Heat from a quadcopter's speed controller, about 9 W, has to cross from twelve transistors of 5 x 6 mm to an aluminium heat sink above them, while up to 25 V must not. The gap is 0.4 mm once the stack is screwed down; the sink is 36.5 mm square with notches 12 wide and 7 deep in the middle of its front and rear edges, where taller components stand, and rubber grommets 6.2 mm across sit on a 30.5 mm square at its corners. The board runs at about 80 °C, the part must stay on the sink during assembly, and 400 are needed a year.

The gap varies from one transistor to the next, so the part must be soft as well as insulating. I choose ceramic-filled silicone gap filler of 3 W/mK with one adhesive face, which sticks to the sink.

Sheet of 0.5 mm is squeezed to 0.4 mm, a fifth of its thickness, which keeps it in contact all over. Through twelve transistors of 30 mm² each, 9 W x 0.0004 m / (3 W/mK x 0.00036 m²) costs only about 3 K, so a better filler would gain little.

The outline follows the sink, including its two notches. The corners are cut out 6.75 mm deep. The grommets reach 6.1 mm in from the edges, so they bear on metal and not on the pad. Laser cutting suits a thin, soft sheet and needs no die.

The model, in build123d:

```python
"""Thermal pad."""

from build123d import *

BOARD_R = 3
SINK_W = 36.5
SINK_NOTCH, NOTCH_R = (12, 7), 2  # at both ends, round the board's socket, capacitors and diode
THERMAL_T, THERMAL_CORNER = 0.5, 6.75  # the pad is squeezed to 0.4 on the transistors and drivers, 1 high; its corners are cut out for the grommets


def sink_plan():
    with BuildSketch() as plan:
        RectangleRounded(SINK_W, SINK_W, BOARD_R)
        with GridLocations(0, SINK_W, 1, 2):
            RectangleRounded(SINK_NOTCH[0], 2 * SINK_NOTCH[1], NOTCH_R, mode=Mode.SUBTRACT)
    return plan.sketch


with BuildPart() as pad:
    with BuildSketch():
        add(sink_plan())
        with GridLocations(SINK_W, SINK_W, 2, 2):
            RectangleRounded(2 * THERMAL_CORNER, 2 * THERMAL_CORNER, NOTCH_R, mode=Mode.SUBTRACT)
    extrude(amount=THERMAL_T)

result = pad.part
```
